The thumb of a prosthetic hand is swung round the palm by hand and locked at 0, 30, 60 or 90°. You design the body that turns and carries the thumb.

Datum: its middle on the swivel axis; x along the axis, z toward the palm. At 0° the thumb hangs toward −z; it swings toward −y and bends toward +x. Two fixed 4 mm pins on the axis end at x = ±4.2. The fork round it is 16.6 mm wide inside, with 10.6 mm radius of room. Its end stops are flat faces 9.6 mm from the axis. A latch tooth slides in along x from the front, on the +y side: a vee with 22° flanks, 1.3 mm wide at its tip, which lies at 7.7 mm radius at x = 8 and rises 10° toward the rear. It reaches in to x = 3.2, and its spring draws it up to 3 mm further to take up play.

The thumb hangs on a strip 16 × 6 mm, centred at x = −3, with an 8 mm tang tapering to 9.6 mm, which leaves the body at z = −13. A 0.6 mm line pulling 79 N comes down at x = 2.2 and must leave below at x = 4.5, at every setting.

The lock holds 1 N m. Ten a year, dry use.

Pin holes, a tapered pocket, vee notches and a bent line path meet in a 20 mm drum. Sintered PA12, printed with the axis upright, makes them in one piece.

The drum is 16 mm long, which leaves 0.3 mm at each cheek. Four notches repeat every 30°, their floors 0.4 mm below the tooth's tip. At 1 N m and a mean radius of 9 mm, one carries about 110 N on its flanks. A nose 19 mm wide meets the stops with its flat sides and takes the strip in a glued pocket.

The line has to cross the axis, so the pins' holes stop short of the middle. Between them the line turns over a 2 mm steel pin, set 0.75 mm off the axis in y and z. Over 90° the line wraps 2.0 mm round this pin but loses 1.5 mm of straight run, so its length hardly changes. A quarter-circle slot, 1.4 mm wide, gives it room at every setting. The pin can't hold the line sideways, though: slanting 16° toward the nose, it presses on the slot's front edge, round x = 2.9 and z = −1.5, with 2 × 79 × sin 8° = 22 N. It would wear into a sharp edge, so this one is rounded to 10 mm: at 79 N the line presses with 79 / (10 × 0.6) = 13 N/mm², where a radius of 1.5 mm would give 88, more than PA12 bears.

A second pin in the nose, at x = 5.8 and z = −11, would by itself hold the line at x = 4.5 only once the thumb is bent by some 20°. With a straight thumb the line would clear this pin and leave at about x = 3.3, 1.2 mm short. So a third 2 mm steel pin, parallel to this one, holds the line from behind, at x = 3.2 and z = −8. The line passes between the two at x = 4.5, whether the thumb is straight or bent.

CAD program (build123d, mm):

```python
"""Swivel drum."""

import math
from build123d import *

TENDON_D = 0.6
THUMB_FLEXURE = (15, 16, 6, 20)
TANG_L, TANG_FULL, TANG_END = 8, 1.5, 0.6  # each end runs into its pocket at full width, then tapers to this share of it
KEY_AT, KEY_D = 5.5, 2.2  # notches in the tang and in the pocket's sides, which the adhesive fills as keys
BOND = 0.15  # adhesive round a tang
SWIVEL_TRAVEL = 90
DRUM_R = 10
DRUM_L = 16
DRUM_NOSE = 13
DRUM_GROOVE_X, DRUM_GROOVE = 3.5, 0.8
NOSE_HALF = 9.5  # the drum's nose, whose flanks meet the bracket's stops
SETTINGS, NOTCH_X, NOTCH_R, NOTCH_W, NOTCH_FLANK, NOTCH_TAPER = 4, 0.2, 7.3, 1, 22, 10
THUMB_ROOT_X = -3  # flexure off the drum's middle, which leaves the tendon room
THUMB_TENDON_ARM, THUMB_TENDON_X = 7.5, 2.2
TENDON_SLOT, SLOT_EDGE_R = 1.4, 10  # width, and rounding of the front edge on which the tendon bears
DRUM_PIN_D, DRUM_PIN_L, AXIS_PIN, BACK_PIN_Z, NOSE_PIN_Z = 2, 8, -0.75, -8, -11  # three ISO 2338 pins turn the tendon in the drum
PIN_D = 4
PIN_FROM = 4.2
PIN_PLAY = 0.3
BLADE_T = 3.8
LEAD_IN = 0.3


def both_sides(half):
    return [(x, -y) for x, y in half] + half[::-1]


def span(x, y, z):
    """A block between the given limits."""
    return Solid.make_box(x[1] - x[0], y[1] - y[0], z[1] - z[0], Plane((x[0], y[0], z[0])))


def rod(a, b, d):
    a, b = Vector(a), Vector(b)
    return Solid.make_cylinder(d / 2, (b - a).length, Plane(a, z_dir=b - a))


def lead_in(d):
    """The chamfer at the mouth of a hole that goes down from z = 0."""
    return Solid.make_cone(d / 2, d / 2 + LEAD_IN, LEAD_IN, Plane((0, 0, -LEAD_IN)))


THUMB_ROOT = Location(Plane((THUMB_ROOT_X, 0, -DRUM_NOSE), x_dir=(0, 0, -1), z_dir=(-1, 0, 0)))  # within the drum


def tang(width, play=0.0):
    """Corners of a flexure's end, from the face that holds it."""
    return both_sides([(0, width / 2 + play), (TANG_FULL, width / 2 + play), (TANG_L + play, width * TANG_END / 2 + play)])


def glue_keys(width):
    """Middles of the notches, on the tang's two flanks."""
    share = (KEY_AT - TANG_FULL) / (TANG_L - TANG_FULL)
    return [(KEY_AT, side * width / 2 * (1 - share * (1 - TANG_END))) for side in (-1, 1)]


def flexure_pocket(flexure):
    """The pocket that runs along +x from a face at x = 0. Adhesive is put on its floor, and the tang drives it out to the mouth."""
    _, width, thick, _ = flexure
    corners = tang(width, BOND)
    with BuildPart() as pocket:
        with BuildSketch():
            Polygon((-1, corners[0][1]), *corners, (-1, corners[-1][1]), align=None)
            with Locations(*glue_keys(width)):
                Circle(KEY_D / 2)
        extrude(amount=thick / 2 + BOND, both=True)
        with BuildSketch(Plane.YZ):  # lead-in
            Rectangle(width + 2 * (BOND + LEAD_IN), thick + 2 * (BOND + LEAD_IN))
        extrude(amount=2 * LEAD_IN, taper=45)
    return pocket.part


NOSE_LINE_X = THUMB_ROOT_X + THUMB_TENDON_ARM
DRUM_PINS = [Pos(-DRUM_PIN_L / 2, AXIS_PIN, AXIS_PIN) * Rot(0, 90, 0),
             *[Pos(NOSE_LINE_X + side * (DRUM_PIN_D + TENDON_D) / 2, -DRUM_PIN_L / 2, z) * Rot(-90, 0, 0) for side, z in ((-1, BACK_PIN_Z), (1, NOSE_PIN_Z))]]


def wedge(x, top, clear=0.0):
    """A notch between two limits along the axis and out to top; or, clear of its floor, the tooth."""
    half = [(y, NOTCH_W / 2 + y * math.tan(math.radians(NOTCH_FLANK))) for y in (clear, DRUM_R)]
    with BuildPart() as vee:
        with BuildSketch(Plane(Pos(DRUM_L / 2, NOTCH_R, 0) * Rot(0, 0, -NOTCH_TAPER) * Location(Plane.YZ))) as flanks:
            Polygon(*both_sides(half), align=None)
            fillet(flanks.vertices().group_by(Axis.X)[0], NOTCH_W * 0.6 - clear)
        extrude(amount=DRUM_L, both=True)
        add(span(x, (0, top), (-BLADE_T / 2, BLADE_T / 2)), mode=Mode.INTERSECT)
    return vee.part


with BuildPart() as drum:
    with BuildSketch(Plane.YZ):
        Circle(DRUM_R)
        with Locations((0, -DRUM_NOSE / 2)):
            RectangleRounded(2 * NOSE_HALF, DRUM_NOSE, 1.5)
    extrude(amount=DRUM_L / 2, both=True)
    add([Rot(k * SWIVEL_TRAVEL / (SETTINGS - 1), 0, 0) * wedge((NOTCH_X, DRUM_L / 2), DRUM_R + 0.1) for k in range(SETTINGS)], mode=Mode.SUBTRACT)
    for side in (-1, 1):
        with BuildSketch(Plane.YZ.offset(side * DRUM_GROOVE_X)):  # two grooves part the +y side into three ridges
            with Locations((3, 0)):
                Rectangle(DRUM_R, 2 * DRUM_NOSE, align=(Align.MIN, Align.CENTER))
            Circle(DRUM_R - DRUM_GROOVE, mode=Mode.SUBTRACT)
            with Locations((0, -DRUM_NOSE / 2)):
                Rectangle(2 * (DRUM_R - DRUM_GROOVE), DRUM_NOSE, mode=Mode.SUBTRACT)
        extrude(amount=DRUM_GROOVE / 2, both=True, mode=Mode.SUBTRACT)
        add(rod((side * (PIN_FROM - 0.2), 0, 0), (side * DRUM_L, 0, 0), PIN_D + PIN_PLAY), mode=Mode.SUBTRACT)
        add(Rot(0, side * 90, 0) * Pos(0, 0, DRUM_L / 2) * lead_in(PIN_D + PIN_PLAY), mode=Mode.SUBTRACT)
    add(THUMB_ROOT * Rot(0, 0, 180) * flexure_pocket(THUMB_FLEXURE), mode=Mode.SUBTRACT)
    # The tendon turns over a pin at the axis, placed so that swivelling hardly changes its length, and leaves the nose between two more.
    with BuildSketch(Plane.YZ.offset(THUMB_TENDON_X)):
        Polygon((1.5, -1.5), (1.5, DRUM_R + 1), (-DRUM_R - 1, DRUM_R + 1), (-DRUM_R - 1, -1.5), align=None)
    extrude(amount=TENDON_SLOT / 2, both=True, mode=Mode.SUBTRACT)
    with BuildSketch(Plane.XZ) as slot:
        Polygon((THUMB_TENDON_X - TENDON_SLOT / 2, 0), (NOSE_LINE_X - 1.5, -DRUM_NOSE), (DRUM_L / 2 - 1, -DRUM_NOSE), (NOSE_LINE_X + 1.3, NOSE_PIN_Z + 1.5), (THUMB_TENDON_X + TENDON_SLOT / 2, -1.5),
                (THUMB_TENDON_X + TENDON_SLOT / 2, 1), align=None)
        fillet(slot.vertices().filter_by_position(Axis.Y, -2, -1), SLOT_EDGE_R)
    extrude(amount=1.2, both=True, mode=Mode.SUBTRACT)
    for place, entry in zip(DRUM_PINS, (0.2, NOSE_HALF, NOSE_HALF)):
        add(place * rod((0, 0, -entry), (0, 0, DRUM_PIN_L + 0.2), DRUM_PIN_D + 0.1), mode=Mode.SUBTRACT)

result = drum.part
```
